A vacuum pump's oil nozzle must open when the shaft turns and shut by itself at rest. This lever carries the valve's rubber head, and is moved by the oil swirling round an impeller. Places (u, v) are sideways and up from its pivot.

- Pivot: a 6.8 mm post with 1.2 mm of length for the lever.
- Nozzle seat: at (0, −11), facing −u, with a 1 mm orifice. Suction holds the head on with about 0.18 N.
- Head: 7.5 mm long; its socket, a slot 1 mm wide, takes a 3.2 mm round barb, centred 3.6 mm behind the sealing face, on a 2.4 mm neck.
- Impeller: axis at (−20, −9), sweeping a 26.5 mm radius from 7 to 15 mm in front of the lever's plane, on a 12 mm shaft. Beyond it the oil rises at roughly 1 m/s on the −u side.
- Stop pin: 4 mm, at (−29.2, 12.1).
- Case wall: at u = −65.
- 3,000 a year.

Little force is to be had from the oil, so leverage and low weight decide the shape. I laser cut the lever from 1 mm aluminium and bend off a paddle; steel would weigh nearly four times as much in oil.

The 8 mm arm passes above the shaft to a paddle 13.5 mm wide, centred 55 mm from the pivot: five times the head's 11 mm. The paddle is bent out 16 mm, to reach past the blades, and starts just outside their sweep.

At rest the weight gives about 0.6 N mm and suction 0.18 × 11 = 2 N mm. The paddle must therefore push with about 2.6 / 55 = 0.05 N. At 1 m/s I expect about 0.1 N; this must be tried.

The arm meets the pin after 4°, which moves the head 0.8 mm off the seat, ample for a 1 mm orifice. A short leg ends in the barb that holds the head.

The model, in CadQuery:

```python
"""Oil lever. Here x and y are sideways and up from the shaft's axis, so the pivot is at (20, 9); -z is the front."""

import cadquery as cq

THIN = 1
OIL_V = -2
NOZZLE = (23.7, OIL_V)
LAND_V = 3.7
PIVOT = (NOZZLE[0] - LAND_V, 9)
PIVOT_D = 7
HEAD_D, HEAD_H, HEAD_FLOOR, FINGER_W, BARB_D = 6, 7.5, 2, 2.4, 3.2
PADDLE_U = (-42, -28.5)
PADDLE_V = 3
PADDLE_L = 16
LEVER_V = 13
LEVER_W = 8


def finger():
    """The barb that carries the valve head, drawn from the head's face."""
    barb_u = PIVOT[0] - HEAD_FLOOR - BARB_D / 2
    length = HEAD_H - HEAD_FLOOR
    return (
        cq.Workplane("XY")
        .moveTo(barb_u, OIL_V)
        .circle(BARB_D / 2)
        .extrude(-THIN)
        .moveTo(barb_u - length / 2, OIL_V)
        .rect(length, FINGER_W)
        .extrude(-THIN)
    )


def lever_arm():
    """The lever's flat part, down to where the paddle is bent off."""
    drop = LEVER_V - OIL_V + HEAD_D / 2
    return (
        cq.Workplane("XY")
        .moveTo((PIVOT[0] + PADDLE_U[0]) / 2, LEVER_V)
        .rect(PIVOT[0] - PADDLE_U[0], LEVER_W)
        .extrude(-THIN)
        .moveTo(PIVOT[0] - HEAD_H - LEVER_W / 4, LEVER_V - drop / 2)
        .rect(LEVER_W / 2, drop)
        .extrude(-THIN)
        .moveTo(*PIVOT)
        .circle(PIVOT_D / 2 + 2.5)
        .extrude(-THIN)
        .moveTo(*PIVOT)
        .circle(PIVOT_D / 2)
        .cutBlind(-THIN)
        .union(finger())
    )


def paddle():
    """The paddle, bent forward from the lever's flat part."""
    outer = 2 * THIN  # outside radius of the bend
    bend_v = PADDLE_V + outer
    return (
        cq.Workplane("YZ", origin=(PADDLE_U[0], 0, 0))
        .moveTo(LEVER_V, 0)
        .lineTo(bend_v, 0)
        .tangentArcPoint((PADDLE_V, -outer), relative=False)
        .lineTo(PADDLE_V, -PADDLE_L)
        .lineTo(PADDLE_V + THIN, -PADDLE_L)
        .lineTo(PADDLE_V + THIN, -outer)
        .tangentArcPoint((bend_v, -THIN), relative=False)
        .lineTo(LEVER_V, -THIN)
        .close()
        .extrude(PADDLE_U[1] - PADDLE_U[0])
    )


result = lever_arm().union(paddle())
```
